One of two equal, opposed jaws of a small underwater gripper. 24 a year.

- Origin: the pivot's axis, x toward the tip. The gripper's centre line is at y = -16.
- Pivot: 5 mm pin in a 7 mm plastic bush, between frame cheeks 15 mm apart. The frame ends at x = 57.
- Drive: 4 mm pin in a 5.5 mm bush at (43, 3). The links beside it stand 10.2 mm apart.
- Grips a 12 mm square handle, on edge, centred at (69, -16).
- Side plates on the handle stand 34 mm apart, and the jaw must find its way between them.
- A bar 8.4 mm high and 9.6 mm thick runs back from the handle along the centre line. Fillets of 3.2 mm join it to the handle.
- The links close it with 653 N at peak, giving 134 N at the handle. A dragged tool can lever one jaw open with 360 N, which its links hold with 1,750 N.
- Opens by 29°; alkaline sludge.

Width changes along this jaw. At the pivot it is 14.6 mm, to fill the frame and keep the jaw straight. Between the links it is 10 mm. Past the frame's end it spreads to 33.6 mm and holds the handle over most of its length. The last 14 mm taper by 5 mm a side, so the tip enters between the side plates even when it comes in crooked.

A 90° vee takes the square. Its bottom is relieved, so the handle's edge doesn't bear there. A notch lets the bar pass with 1.3 mm above it and 0.2 mm at each side. It reaches 5.5 mm from the centre line, because the fillet at the bar's root rises to 5.1 mm. At 4.6 mm the notch's edge would cut 0.09 mm into that fillet, and hold the jaw 0.1 mm off the handle.

Bending is greatest at the link pin: 360 N x 26 mm = 9.4 N m, roughly 44 MPa in the thinner web beside the bore. Stiffness and wear matter more than strength, so plain 316 will do, milled from block, half from each side, then notch and taper from the vee's side.

CAD program (CadQuery, mm):

```python
"""Jaw. Here the pivot's axis is at (35, 16), and the gripper's centre line at y = 0."""

import math
import cadquery as cq

FRAME_END = 92
FRAME_GAP = 7.5
JAW_PIVOT = (35, 16)
JAW_PIN = (78, 19)
JAW_T = 10
JAW_TIP = 113
JAW_TAPER = (14, 5)
PIVOT_BUSH = 7
LINK_BUSH = 5.5
BAR = 12
BAR_L = 34
BAR_X = 104
JAW_GAP = 1
JAW_NOTCH = 5.5


def outline(*corners):
    """A sketch through corners (x, y), or (x, y, radius) where they are rounded."""
    points = [c[:2] for c in corners]
    flat = cq.Sketch().polygon([*points, points[0]])
    for x, y, *r in corners:
        if r:
            flat = flat.reset().vertices(cq.selectors.NearestToPointSelector((x, y, 0))).fillet(r[0])
    return flat.reset()


def slab(sketch, z0, z1):
    """Extrudes a sketch from z0 to z1."""
    return cq.Workplane("XY", origin=(0, 0, z0)).placeSketch(sketch).extrude(z1 - z0)


def seat(body, at, spot, d, lead):
    """H7 bores with a lead-in."""
    top = cq.Workplane("XY", origin=(0, 0, at))
    return body.copyWorkplane(top).pushPoints([spot]).cskHole(d, d + 2 * lead, 90)


grip, wide, tip, vee = JAW_GAP, FRAME_GAP - 0.2, BAR_L / 2 - 0.2, BAR / math.sqrt(2)
side = outline(
    (JAW_PIVOT[0], JAW_PIVOT[1] - 5.5),
    (70, 12, 20),
    (86, 11, 5.2),
    (95, grip, 1),
    (BAR_X - vee + grip, grip),
    (BAR_X, vee),
    (BAR_X + vee - grip, grip),
    (JAW_TIP, grip, 0.5),
    (JAW_TIP, 7, 3),
    (96, 23, 14),
    (70, 25, 40),
    (JAW_PIVOT[0], JAW_PIVOT[1] + 5.5),
)

boss = cq.Workplane("XY", origin=(0, 0, -wide)).pushPoints([JAW_PIVOT]).circle(11 / 2).extrude(2 * wide)
tip_zone = cq.Workplane("XY", origin=(FRAME_END + 2, 0, 0)).box(
    JAW_TIP - FRAME_END - 2, 30, 2 * tip, centered=(False, False, True)
)
jaw = slab(side, -JAW_T / 2, JAW_T / 2).union(boss).union(slab(side, -tip, tip).intersect(tip_zone))

# the vee takes a square handle
relief = (
    cq.Workplane("XY", origin=(0, 0, -tip))
    .center(BAR_X, (vee - 2.3) / 2)
    .slot2D(vee - 2.3 + 5.2, 5.2, 90)
    .extrude(2 * tip)
)
jaw = jaw.cut(relief)

for s in (-1, 1):  # the tapered tip finds its way between the handle's side plates
    taper = (
        cq.Workplane("XZ")
        .polyline([(JAW_TIP - JAW_TAPER[0], s * tip), (JAW_TIP, s * tip), (JAW_TIP, s * (tip - JAW_TAPER[1]))])
        .close()
        .extrude(-30)
    )
    jaw = jaw.cut(taper)

# the bar behind the handle passes here, with the fillet at its root
notch = cq.Workplane("XY", origin=(FRAME_END - 2, 0, 0)).box(
    BAR_X - FRAME_END + 2, JAW_NOTCH, JAW_T, centered=(False, False, True)
)
jaw = jaw.cut(notch)

jaw = seat(jaw, wide, JAW_PIVOT, PIVOT_BUSH, 0.3)
jaw = seat(jaw, JAW_T / 2, JAW_PIN, LINK_BUSH, 0.3)

result = jaw
```
